Between the right arm of a robot and the plate behind its screen, cables must cross unseen, and this part also steadies the plate's lower half. From the floor and the robot's axis, a point close to the arm's inner side is 140 mm right, 47 back and 1,027 high. The arm leans back 12 degrees; its cover has an opening of 26.6 x 20.6 mm there, centred 16 mm behind this point and facing 45 degrees up and inward. The plate's rear face is 64 mm back, with M4 threads at 61 right, 1,122 high and 42 right, 1,103 high; the welded frame may be 0.5 mm out. The head's lower edge is at 1,022, its back 38 mm behind the axis there and sloping to 58. An HDMI plug of 20 x 11 mm must pass beside another lead. Pressing the screen's top pulls the part forward with up to 170 N. Build 25 a year.

Hidden cables between arm and plate point to one hollow strut. It meets a curved arm at one end and a leaning head at the other, so at 25 a year I have it sintered in PA12 and painted white.

A spigot of 26 x 20 mm plugs into the arm with 0.3 mm all round and needs no screw there. Its 2 mm walls leave 22 x 16 mm, enough for the HDMI plug and a lead beside it.

The strut is 62 mm wide and 41 deep, with 2.5 mm walls. Its front is cut back along the head's slope and closed again by a wall, 4.1 mm thick on the slope and 3 mm behind the plate.

At the top a 4 mm flange lies on the plate's rear face. Two M4 screws hold it there. Their holes are 5.5 mm instead of the usual 4.5, to take up the welded frame's scatter.

The flange cannot hold the pull of 170 N by itself. The spigot sits only 2.5 mm deep in the arm's cover and gives way like a hinge, so 170 N over 117 mm would bend the 42 x 4 mm flange with 20 N m: about 180 MPa, where sintered PA12 bears some 48. I therefore ask the frame's designer to weld the plate, above and below and over its full width of 168 mm, to the frame's crossbar, a 25 x 2 mm aluminium tube 55 mm above the screws. The frame then takes the whole press, 19 N m for both sides or 6 MPa of twist in the tube. The welds steady the plate, and this part is not to be counted on for it.

Tube and arm still give a little under the press, which shifts the spigot in the arm by about 0.4 mm. Even if the spigot had no play, the flange would turn by only 0.4 in 117 mm. Bent over a length of just 4 mm, it would bear some 3 MPa.

CAD program (FreeCAD, mm):

```python
"""Brace right.

The result's origin is the brief's point by the arm's inner side; z runs along the strut, up and inward, and y forward, square to the leaning arms.
It is built as the left brace, from the floor and the robot's axis with x to the left and y to the back, and mirrored at the end.
"""

import math
import FreeCAD as App
import Part
from FreeCAD import Vector

UP = Vector(0, 0, 1)
FRONT = Vector(0, -1, 0)
LEFT = Vector(1, 0, 0)


def sin(degrees):
    return math.sin(math.radians(degrees))


def cos(degrees):
    return math.cos(math.radians(degrees))


def plane(origin, x_dir, z_dir):
    return App.Placement(origin, App.Rotation(x_dir, z_dir.cross(x_dir), z_dir, "ZXY"))


def placed(frame, shape):
    return shape.transformed(frame.toMatrix())


def mirrored(frame):
    """The same place on the right side."""
    flip = lambda v: Vector(-v.x, v.y, v.z)
    x_dir, z_dir = frame.Rotation.multVec(LEFT), frame.Rotation.multVec(UP)
    return plane(flip(frame.Base), flip(x_dir) * -1, flip(z_dir))


THICK = 6
CONE_TOP = 750
LEAN, ARM_Y = 12, -12
ARM = plane(Vector(0, ARM_Y, CONE_TOP), LEFT, Vector(0, -cos(LEAN), sin(LEAN)))
ARM_X, SPLAY_LOW, SPLAY_HIGH, ARM_STRAIGHT, ARM_CURVE, BAR_V, CORNER_R = 114, 5.5, 18, 55, 1400, 427, 18
ARM_ARC = math.radians(SPLAY_HIGH - SPLAY_LOW) * ARM_CURVE
ARM_WALL = 2.2
TUBE_D = 25


def arm_line(s):
    """The arm's centre line, s from its root: across, up the plane, and its splay."""
    low = min(s, ARM_STRAIGHT)
    splay = SPLAY_LOW + math.degrees(min(max(s - ARM_STRAIGHT, 0), ARM_ARC) / ARM_CURVE)
    high = max(s - ARM_STRAIGHT - ARM_ARC, 0)
    return (ARM_X + low * sin(SPLAY_LOW) + ARM_CURVE * (cos(SPLAY_LOW) - cos(splay)) + high * sin(SPLAY_HIGH),
            low * cos(SPLAY_LOW) + ARM_CURVE * (sin(splay) - sin(SPLAY_LOW)) + high * cos(SPLAY_HIGH), splay)


ARM_L = ARM_STRAIGHT + ARM_ARC + (BAR_V - CORNER_R * (1 + sin(SPLAY_HIGH)) - arm_line(ARM_STRAIGHT + ARM_ARC)[1]) / cos(SPLAY_HIGH)
ARM_ROWS = [(-20, 25, 26.5, 29, 46, 20), (40, 22.5, 22, 25, 43, 18), (100, 20, 18.5, 23, 38, 15.5), (160, 17.5, 17, 22, 33, 14),
            (222, 16.8, 16.2, 20.5, 30.5, 13), (285, 16.2, 16, 18.5, 30.5, 13), (350, 16, 16, 17, 31, 13), (ARM_L, 16, 16, 17, 31, 13)]
BRACE = plane(Vector(140, 283, 0), Vector(-cos(45), -sin(45), 0), Vector(-cos(45), sin(45), 0))  # in the arms' plane; y forward
BRACE_W, BRACE_FRONT, BRACE_BACK, BRACE_L, BRACE_PLUG = 62, 12, 29, 112, (26, 20, 4)
BRACE_PLUG_Y, BRACE_PLUG_WALL = -16, 2  # an HDMI plug of 20 x 11 passes beside another lead
BRACE_HOLES, BRACE_HOLE = [(61, 1122), (42, 1103)], 5.5  # wide, for the welded frame's scatter
HEAD_PLATE_Y = ARM.multVec(Vector(0, BAR_V, 0)).y - TUBE_D / 2
HEAD_Z = 1265
BACK_DEPTH = 23
HEAD_BOTTOM = -243


def rounded_rectangle(width, height, r, x=0, y=0):
    """A wire in XY, centred on (x, y)."""
    a, b = width / 2 - r, height / 2 - r
    arcs = [Part.makeCircle(r, Vector(x + u, y + v, 0), UP, start, start + 90)
            for u, v, start in [(a, b, 0), (-a, b, 90), (-a, -b, 180), (a, -b, 270)]]
    edges = []
    for arc, following in zip(arcs, arcs[1:] + arcs[:1]):
        edges += [arc, Part.makeLine(arc.Vertexes[-1].Point, following.Vertexes[0].Point)]
    return Part.Wire(edges)


def prism(points, direction):
    return Part.Face(Part.makePolygon(points + points[:1])).extrude(direction)


def side_prism(corners, reach=400):
    """A prism along x from corners (y, z)."""
    return prism([Vector(-reach, y, z) for y, z in corners], Vector(2 * reach, 0, 0))


def largest(shape):
    return max(shape.Solids, key=lambda solid: solid.Volume)


BRACE_NEST = ARM * BRACE


def arm_body(grow):
    """The solid inside the left arm's skin, in the arms' plane, up to the corner."""
    sections = []
    for s, inward, outward, forward, backward, r in ARM_ROWS:
        u, v, splay = arm_line(s)
        section = rounded_rectangle(inward + outward + 2 * grow, forward + backward + 2 * grow, r + grow,
                                    (outward - inward) / 2, (backward - forward) / 2)
        frame = plane(Vector(u, v, 0), Vector(cos(splay), -sin(splay), 0), Vector(sin(splay), cos(splay), 0))
        sections.append(placed(frame, section))
    return Part.makeLoft(sections, True, False, False, 8)


def outer_side(low, high):
    """What lies outside the arm's centre line, between two levels."""
    line = [arm_line(s)[:2] for s in (-40, 55, 160, 260, 360, ARM_L)]
    corners = [(300, -40), (300, 500)] + line[::-1]
    return prism([Vector(u, v, low) for u, v in corners], Vector(0, 0, high - low))


def brace_plug(grow, start, end):
    """The brace's spigot, grown outward."""
    outline = rounded_rectangle(BRACE_PLUG[0] + 2 * grow, BRACE_PLUG[1] + 2 * grow, BRACE_PLUG[2] + grow, 0, BRACE_PLUG_Y)
    plug = Part.Face(outline).extrude(Vector(0, 0, end - start))
    return placed(BRACE, plug.translated(Vector(0, 0, start)))


def brace_bar(grow, length=BRACE_L):
    """The strut before it is trimmed."""
    outline = rounded_rectangle(BRACE_W + 2 * grow, BRACE_FRONT + BRACE_BACK + 2 * grow, 12 + grow,
                                0, (BRACE_FRONT - BRACE_BACK) / 2)
    bar = Part.Face(outline).extrude(Vector(0, 0, length + 50))
    return placed(BRACE, bar.translated(Vector(0, 0, -50)))


def head_room(grow):
    """The room that the head and its plate take in front of a brace."""
    low, back = HEAD_Z + HEAD_BOTTOM - 0.5 - grow, HEAD_PLATE_Y - THICK - BACK_DEPTH + 3.5 + grow
    return side_prism([(-50, low), (back, low), (HEAD_PLATE_Y + grow, low + 42), (HEAD_PLATE_Y + grow, 1250), (-50, 1250)])


def brace():
    """A hollow strut: it plugs into the arm, is screwed to the head plate and leads the cables to the neck."""
    outer = outer_side(-60, 60)
    outside = largest(brace_bar(0).cut(arm_body(0.3)).cut(outer))
    room = largest(brace_bar(-2.5, length=BRACE_L + 1).cut(arm_body(2.8)).cut(outer))
    spigot = largest(brace_plug(0, -23, 11).cut(arm_body(-ARM_WALL)))

    part = placed(ARM, outside).cut(head_room(0))
    part = part.cut(placed(ARM, room).cut(head_room(3)))
    part = part.fuse(placed(ARM, spigot)).removeSplitter()
    part = part.cut(placed(ARM, brace_plug(-BRACE_PLUG_WALL, -32, 12)))

    (x1, z1), (x2, z2) = BRACE_HOLES
    middle = Vector((x1 + x2) / 2 + 5, HEAD_PLATE_Y + 4, (z1 + z2) / 2 - 5)
    flange = Part.Face(rounded_rectangle(42, 30, 6)).extrude(Vector(0, 0, 4))
    flange = placed(plane(middle, Vector(cos(45), 0, sin(45)), FRONT), flange)
    for x, z in BRACE_HOLES:
        flange = flange.cut(Part.makeCylinder(BRACE_HOLE / 2, 6, Vector(x, HEAD_PLATE_Y + 5, z), FRONT))
    return part.fuse(flange).removeSplitter()


shape = brace().mirror(Vector(0, 0, 0), LEFT)
frame = mirrored(BRACE_NEST)

result = placed(frame.inverse(), shape)
Part.show(result)
```
